- Lower pivot of a dropout fuseholder. It carries the tube, clamps the fuse leader and passes 100 A to two sprung contacts.
- Datum: hinge axis at mid-width, holder shut.
- Hinge: jaws 3.5 mm thick, 60 mm apart; 12.1 mm pockets; 10 mm throats, opening 9.5 degrees poleward of tube-up. The holder may lift out only near 152 degrees of swing.
- Contacts: 10 mm strips, 24.5 mm each side, 9.5 mm behind the axis. Each pushes 56 N, which must help opening.
- Tube: ears 24.6 mm apart on a 6 mm pin, 23.5 mm in front and 18.5 mm above. A bar at its foot stops against the part's front face, 26.5 mm in front and 8.5 to 12 mm above.
- Release lever: 25.2 mm wide, on a 5 mm pin along the hinge axis. Its coil spring, 16.2 mm across, sits round the pin and pushes on the part above it.
- Leader: up to 5 mm, under an M8 × 16 bolt 9.5 mm behind and 36.5 mm above.
- A hook stick lifts the holder by it.
- Load: 80 N forward per jaw.
- Outdoors; 100,000 a year.

Pivot, contact and cable clamp are one bronze casting, so the current crosses no further joint between the leader's clamp and the spring contacts. Investment casting with side cores forms it; the pin holes and cable seat are machined afterwards.

- **Journals:** 11.5 mm round, too big for the 10 mm throats. Flats 9.5 mm apart line up with the throats only near 152 degrees, so a closed holder is captive.
- **Shoulders:** they leave 0.8 mm to each jaw and keep the part centred.
- **Cams:** the lobes meet the contacts 4 mm off the line to the axis. The push gives 2 × 56 N × 4 mm = 0.45 N·m toward opening. Cams and cable seat are silvered.
- **Toggle nose:** 24 mm wide, 0.3 mm from each ear.
- **Fork:** 26 mm wide for the 25.2 mm lever.
- **Cable boss:** tapped 18 mm deep for a 16 mm bolt, so even the thinnest leader is clamped before the bolt bottoms.
- **Lifting eye:** a keyhole 19 mm wide in a 3.4 mm band; it must be tried with the crews' sticks.

CAD program (build123d, mm):

```python
"""Trunnion. Origin between the journals; y runs down the shut tube and x toward the pole, so above is -y and in front is -x."""

from math import acos, atan2, cos, degrees, dist, radians, sin
from build123d import *

def polar(r, angle, about=(0, 0)):
    return about[0] + r * cos(radians(angle)), about[1] + r * sin(radians(angle))


LEAN = 2.5
TOGGLE = (-23.5, -18.5)
TOGGLE_PIN = 6
FOOT_X = -26.5
JOURNAL_D, JOURNAL_Z, JOURNAL_MOUTH, JOURNAL_DEEP = 11.5, 36, 7, 6
FLATS, FLATS_Z, LIFT_OUT = 9.5, (29.2, 34.5), 152.5  # on the journals, in the jaws; they line up with the throats at this swing
CAM_R, CAM_AT, CAM_Z = 7.2, (0.5, -2.5), (19, 26)
CAM_REACH, LOBE_R, LOBE_OFF = 9.5, 4, 4  # the lobe bears so far off the line from contact to journal
THRUST_R, THRUST_AT = 6.4, (-1.1, 0.4)  # this shoulder keeps the trunnion between the jaws
YOKE = (((-9.5, -6), 11.5), ((-1, -12), 9), ((5.5, -12), 4.5))  # centres and radii of its rounds, midway between the cams
NOSE_R, NOSE_L, NOSE_ARM, NOSE_BLEND = 6.3, 24, ((-24, -23), (-8, -13), (0, -13)), 8
CABLE_SEAT, CABLE_TILT, CABLE_BOSS_D, CABLE_BOSS_L = (9.5, -36.5), 35, 13, 25
CABLE_TAP_L, CABLE_HOLE_L, CABLE_CORE_D = 18, 22, 6.8  # deeper than the bolt is long, so that it clamps the thinnest leader too
CAGE_T, CAGE_R, CAGE_W, CAGE_TAPER_R, CAGE_EDGE = 3.4, 9, 28, 105, 1.3
CAGE_FRONT, CAGE_SEAT, CAGE_HEEL = ((-26.3, -19), (-26.3, -42), (-20, -56)), (-27, 9), (8.7, -7.5)  # the middle of the band
CAGE_WEB, CAGE_WEB_T, LIFT_EYE_AT, LIFT_EYE_R = ((-26.5, -36), (-26.5, -15), (-6, -15), (-6, -27), (-10, -28.5), (-16, -36)), 9, (-15.5, -38), 9.5
CREST_AT, CREST_TILT = (-13, -58), 15
EYE_FRONT, KEYHOLE = ((-5, 9.5), (6, 9.5, 10), (17.5, 3, 3.5)), ((-5, 9.5), (5, 9.5, 3), (9.5, 5, 5), (15.5, 4.5, 4))  # from the crest
FORK_W = 26
FORK_R = 8.5
FLIPPER_PIN = 5
JOURNAL_CORE = 4
THROAT_SLANT = 12
CONTACT_SLANT = 6
CABLE_BOLT_D = 8
MIN_Z = (Align.CENTER, Align.CENTER, Align.MIN)


def outline(corners):
    """A face from corners (x, y) or (x, y, radius)."""
    with BuildSketch() as sketch:
        Polygon(*[c[:2] for c in corners], align=None)
        for x, y, *radius in corners:
            if any(radius):
                fillet(sketch.vertices().sort_by_distance((x, y, 0))[0], radius[0])
    return sketch.sketch


def mirrored(half):
    """Corners of a shape that is symmetric about its first axis."""
    return (*half, *[(c[0], -c[1], *c[2:]) for c in reversed(half)])


def strip_section(path, t, r):
    """The edge of a strip of thickness t, bent along a path with inside radius r."""
    points = [Vector(p) for p in path]
    ways = [(b - a).normalized() for a, b in zip(points, points[1:])]
    sides = {1: [], -1: []}
    for p, a, b in zip(points, [ways[0], *ways], [*ways, ways[-1]]):
        mitre, turn = Vector(-a.Y - b.Y, a.X + b.X) / (1 + a.dot(b)), a.cross(b).Z
        for side, corners in sides.items():
            q = p + mitre * (side * t / 2)
            corners.append((q.X, q.Y, r if side * turn > 0 else r + t) if abs(turn) > 1e-6 else (q.X, q.Y))
    return outline(sides[1] + sides[-1][::-1])


def bore(plane, d, length, at=(0, 0), mode=Mode.SUBTRACT):
    """A round hole, or with Mode.ADD a round boss, that runs from a plane along its normal."""
    with Locations(plane * Pos(*at)):
        Cylinder(d / 2, length, align=MIN_Z, mode=mode)


CABLE_FACE = Plane((*CABLE_SEAT, 0), x_dir=(0, 0, 1), z_dir=(*polar(1, -CABLE_TILT), 0))
CREST_PLANE = Plane((*CREST_AT, 0), x_dir=(*polar(1, 90 - CREST_TILT), 0), z_dir=(*polar(1, -CREST_TILT), 0))
CAGE_PATH = (*CAGE_FRONT, *[polar(along, 90 - CABLE_TILT, polar(-CAGE_T / 2, -CABLE_TILT, CABLE_SEAT)) for along in CAGE_SEAT], CAGE_HEEL)
FLATS_ANGLE = LIFT_OUT + THROAT_SLANT - LEAN


def make_cage():
    """The lifting eye: a band that narrows toward the toggle, split into two rails by a keyhole for the hook stick."""
    with BuildPart() as cage:
        with BuildSketch():
            add(strip_section(CAGE_PATH, CAGE_T, CAGE_R))
        extrude(amount=CAGE_W, both=True)
        with BuildSketch(Plane(CABLE_FACE.origin, x_dir=CABLE_FACE.z_dir, z_dir=CABLE_FACE.y_dir)):
            for side, mode in ((1, Mode.ADD), (-1, Mode.INTERSECT)):
                with Locations((0, side * (CAGE_W / 2 - CAGE_TAPER_R))):
                    Circle(CAGE_TAPER_R, mode=mode)
        extrude(amount=2 * CAGE_W, both=True, mode=Mode.INTERSECT)
        fillet([e for e in cage.edges() if abs((e % 0.5).Z) < 0.9 and e.length > CAGE_T + 0.2], CAGE_EDGE)
        for side, half in ((1, KEYHOLE), (-1, EYE_FRONT)):
            with BuildSketch(CREST_PLANE):
                add(outline(mirrored(half)))
            extrude(amount=side * CAGE_W, mode=Mode.SUBTRACT)
        outside = [f for f in cage.faces() if abs(f.normal_at().Z) < 0.01 and f.normal_at().dot(f.center() - Vector(LIFT_EYE_AT)) > LIFT_EYE_R]
        rim = [e for e in Shell(outside).edges() if e.center().Y < LIFT_EYE_AT[1] and abs(e.center().Z) <= KEYHOLE[0][1] + 0.01 and sum(e in f.edges() for f in outside) == 1]
        fillet(rim, CAGE_EDGE)
    return cage.part


def hull(rounds):
    """The face that a string encloses round these circles (centre, radius), listed counter-clockwise."""
    with BuildSketch() as sketch:
        with BuildLine():
            sides = []
            for (a, r), (b, s) in zip(rounds, rounds[1:] + rounds[:1]):
                out = degrees(atan2(b[1] - a[1], b[0] - a[0]) - acos((r - s) / dist(a, b)))
                sides.append(Line(polar(r, out, a), polar(s, out, b)))
            for side, following in zip(sides, sides[1:] + sides[:1]):
                TangentArc(side @ 1, following @ 0, tangent=side % 1)
        make_face()
    return sketch.sketch


drilled = True

# The cams press the lower contacts when closed; the contacts' push on the lobes turns the trunnion open, and ends as the toggle folds
lobe = polar(LOBE_OFF, CONTACT_SLANT - LEAN - 90, polar(CAM_REACH - LOBE_R, CONTACT_SLANT - LEAN))
cam = hull(((THRUST_AT, THRUST_R + 0.9), (CAM_AT, CAM_R), (lobe, LOBE_R)))
with BuildPart() as trunnion:
    for z, section in ((-CAM_Z[0], cam), (0, hull(YOKE)), (CAM_Z[0], cam)):
        with BuildSketch(Plane.XY.offset(z)):
            add(section)
    loft()
    with BuildPart() as arm:
        with BuildSketch() as side:
            add(outline(((FOOT_X, -FORK_R), (FOOT_X, TOGGLE[1]), *NOSE_ARM, (0, -FORK_R))))
            with Locations(TOGGLE):
                Circle(NOSE_R)
            fillet(side.vertices().sort_by_distance(polar(NOSE_R, 0, TOGGLE))[0], NOSE_BLEND)
        extrude(amount=NOSE_L / 2, both=True)
        fillet([e for e in arm.edges() if abs(e.center().Z) > 1 and e.center().Y < -FORK_R - 1], CAGE_EDGE)
    with BuildPart() as web:
        with BuildSketch():
            add(outline(CAGE_WEB))
            with Locations(LIFT_EYE_AT):
                Circle(LIFT_EYE_R, mode=Mode.SUBTRACT)
        extrude(amount=CAGE_WEB_T / 2, both=True)
        fillet(web.edges().filter_by(GeomType.CIRCLE), CAGE_EDGE)
    with BuildPart() as boss:
        bore(CABLE_FACE.offset(-CABLE_BOSS_L), CABLE_BOSS_D, CABLE_BOSS_L - 1, mode=Mode.ADD)
        fillet(boss.edges().sort_by(Axis.X)[0], 2)
    add(make_cage())
    with Locations((0, -FORK_R)):
        Box(60, 30, FORK_W, align=(Align.CENTER, Align.MIN, Align.CENTER), mode=Mode.SUBTRACT)
    with BuildPart(mode=Mode.PRIVATE) as end:
        with BuildSketch(Plane.XY.offset(CAM_Z[0])):
            add(cam)
        extrude(amount=CAM_Z[1] - CAM_Z[0])
        fillet(end.edges().group_by(Axis.Z)[-1], 0.8)
        bore(Plane.XY.offset(CAM_Z[0]), 2 * THRUST_R, FLATS_Z[0] - CAM_Z[0], THRUST_AT, Mode.ADD)
        bore(Plane.XY.offset(CAM_Z[0]), JOURNAL_D, JOURNAL_Z - CAM_Z[0], mode=Mode.ADD)
        fillet(end.edges().group_by(Axis.Z)[-1], 0.6)
        with Locations((0, 0, FLATS_Z[0])), PolarLocations(FLATS, 2, FLATS_ANGLE):
            Box(FLATS, JOURNAL_D, FLATS_Z[1] - FLATS_Z[0], align=MIN_Z, mode=Mode.SUBTRACT)
    add([end.part, end.part.mirror(Plane.XY)])
    with Locations(Pos(0, 0, -JOURNAL_Z), Pos(0, 0, JOURNAL_Z) * Rot(180, 0, 0)):
        Cone(JOURNAL_MOUTH / 2, JOURNAL_CORE / 2, JOURNAL_DEEP, align=MIN_Z, mode=Mode.SUBTRACT)
    Cylinder((FLIPPER_PIN if drilled else JOURNAL_CORE) / 2, 2 * JOURNAL_Z, mode=Mode.SUBTRACT)
    if drilled:
        bore(CABLE_FACE.offset(-CABLE_HOLE_L), CABLE_CORE_D, CABLE_HOLE_L)
        bore(CABLE_FACE.offset(-CABLE_TAP_L), CABLE_BOLT_D, CABLE_TAP_L)
        bore(Plane.XY.offset(-CAGE_W), TOGGLE_PIN, 2 * CAGE_W, TOGGLE)

result = trunnion.part
```
